- Joins a small 5/3 air valve to its tubes, inside the low box of a clean-room turning stage.
- Datum: middle of the valve's foot in plan; heights from the base plate.
- Valve: 15 x 46 mm (x, y), 15 mm high, screw heads 2.5 mm more. 2.5 mm ways: A, P, B at x = 2.5, y = -6, 0, 6; exhausts at x = -2.5, y = ±12. Gasket 11 x 30 mm. M2.5 x 20 screws at (5.3, -17.5) and (-5.3, 17.5). Its coils overhang by 21 mm at +y.
- Base: M3 threads at (-7, -18.5) and (7, 18.5).
- Tubes leave toward +x by three M5 fittings, 8.1 mm across corners.
- Both exhausts share one M5 filter, 10 mm across and 22 mm long.
- Room: walls at x = -12 and y = -24; cover 37.5 mm up.
- Air at 0.6 MPa. 40 a year.

The cover leaves 37.5 - 17.5 = 20 mm under the valve; I use 18. The block is 22 x 46 mm in plan, milled from 6061 and anodised.

Three fittings 8.1 mm across won't fit side by side at a 6 mm pitch. So P enters 13.5 mm up, and A and B only 5 mm up. Neighbours are then 10.4 mm apart, and A and B 12 mm. Each port is drilled in from +x until it meets a 2.5 mm upright way under the valve.

The two exhausts lie 24 mm apart. A channel 3 mm wide and 2 mm deep in the top face joins them under the gasket, which saves a long cross-drilling and its plug. One way leads down from it to the filter's port in the +y face, 6 mm up, so the filter lies under the coils.

The base screws sit partly under the valve, so their heads are sunk 3.2 mm and the block is fixed before the valve goes on.

The model, in build123d:

```python
"""Valve manifold. A channel under the valve joins both exhausts to the filter in port E."""

from build123d import *

PITCH = {2: 0.4, 2.5: 0.45, 3: 0.5, 4: 0.7, 5: 0.8, 6: 1}
CLEAR = {2: 2.4, 2.5: 2.7, 3: 3.4, 4: 4.5, 6: 6.6}
CHIP_ROOM = 3  # pitches of plain hole under a blind thread
MANIFOLD_L, MANIFOLD_W, MANIFOLD_H = 46, 22, 18
MANIFOLD_SCREWS, MANIFOLD_SINK_D, MANIFOLD_SINK = ((-7, -18.5), (7, 18.5)), 6, 3.2
MANIFOLD_THREAD, CHANNEL_W, CHANNEL_DEEP = 6, 3, 2
VALVE_SCREWS = ((5.3, -17.5), (-5.3, 17.5))
WAY_PITCH, WAY_X, WAY_D, LOW_PORT, HIGH_PORT = 6, 2.5, 2.5, 5, 13.5
MANIFOLD_PORTS = {"A": (WAY_X, -WAY_PITCH, LOW_PORT), "P": (WAY_X, 0, HIGH_PORT), "B": (WAY_X, WAY_PITCH, LOW_PORT)}  # where each meets its upright way
EXHAUST_PORT, PORT_OVERRUN = (-WAY_X, 2 * WAY_PITCH, 6), 0.5
MANIFOLD_WAYS = {**MANIFOLD_PORTS, "E": EXHAUST_PORT}
FITTING_D = 5
UP = (Align.CENTER, Align.CENTER, Align.MIN)
WAYS = {"+x": (1, 0, 0), "-x": (-1, 0, 0), "+y": (0, 1, 0), "-y": (0, -1, 0), "+z": (0, 0, 1), "-z": (0, 0, -1)}


def facing(way, x, y, z):
    """A place whose own z points that way; on an upright face its own y points up."""
    across = {"+x": "+y", "-x": "-y", "+y": "-x"}.get(way, "+x")
    return Plane((x, y, z), WAYS[across], WAYS[way]).location


def turned(*profile):
    """A solid of revolution about z, from (diameter, z) corners."""
    with BuildPart() as solid:
        with BuildSketch(Plane.XZ):
            with BuildLine():
                Polyline(*[(d / 2, z) for d, z in profile], close=True)
            make_face()
        revolve(axis=Axis.Z)
    return solid.part


def drilled(d, depth):
    """The room of a blind hole below z = 0, with the drill's point."""
    return turned((0, 0), (d, 0), (d, -depth), (0, -depth - 0.3 * d))


def tapped(d, depth, drill_depth=None):
    """The room of a blind tapped hole below z = 0."""
    core, deep = d - PITCH[d], drill_depth or depth + CHIP_ROOM * PITCH[d]
    return turned((0, 0), (d, 0), (d, -depth), (core, -depth), (core, -deep), (0, -deep - 0.3 * core))


with BuildPart() as manifold:
    Box(MANIFOLD_W, MANIFOLD_L, MANIFOLD_H, align=UP)
    with BuildSketch(Plane.XY.offset(MANIFOLD_H)):
        with Locations((-WAY_X, 0)):
            SlotCenterToCenter(4 * WAY_PITCH, CHANNEL_W, rotation=90)
    extrude(amount=-CHANNEL_DEEP, mode=Mode.SUBTRACT)
    for x, y, z in MANIFOLD_WAYS.values():
        with Locations((x, y, MANIFOLD_H)):
            add(drilled(WAY_D, MANIFOLD_H - z), mode=Mode.SUBTRACT)
    for x, y, z in MANIFOLD_PORTS.values():
        with Locations(facing("+x", MANIFOLD_W / 2, y, z)):
            add(tapped(FITTING_D, MANIFOLD_THREAD, MANIFOLD_W / 2 - x + PORT_OVERRUN), mode=Mode.SUBTRACT)
    x, y, z = EXHAUST_PORT
    with Locations(facing("+y", x, MANIFOLD_L / 2, z)):
        add(tapped(FITTING_D, MANIFOLD_THREAD, MANIFOLD_L / 2 - y + PORT_OVERRUN), mode=Mode.SUBTRACT)
    with Locations(*[(x, y, MANIFOLD_H) for x, y in VALVE_SCREWS]):
        add(tapped(2.5, MANIFOLD_THREAD), mode=Mode.SUBTRACT)
    with Locations(*[(x, y, MANIFOLD_H) for x, y in MANIFOLD_SCREWS]):
        CounterBoreHole(CLEAR[3] / 2, MANIFOLD_SINK_D / 2, MANIFOLD_SINK)

result = manifold.part
```
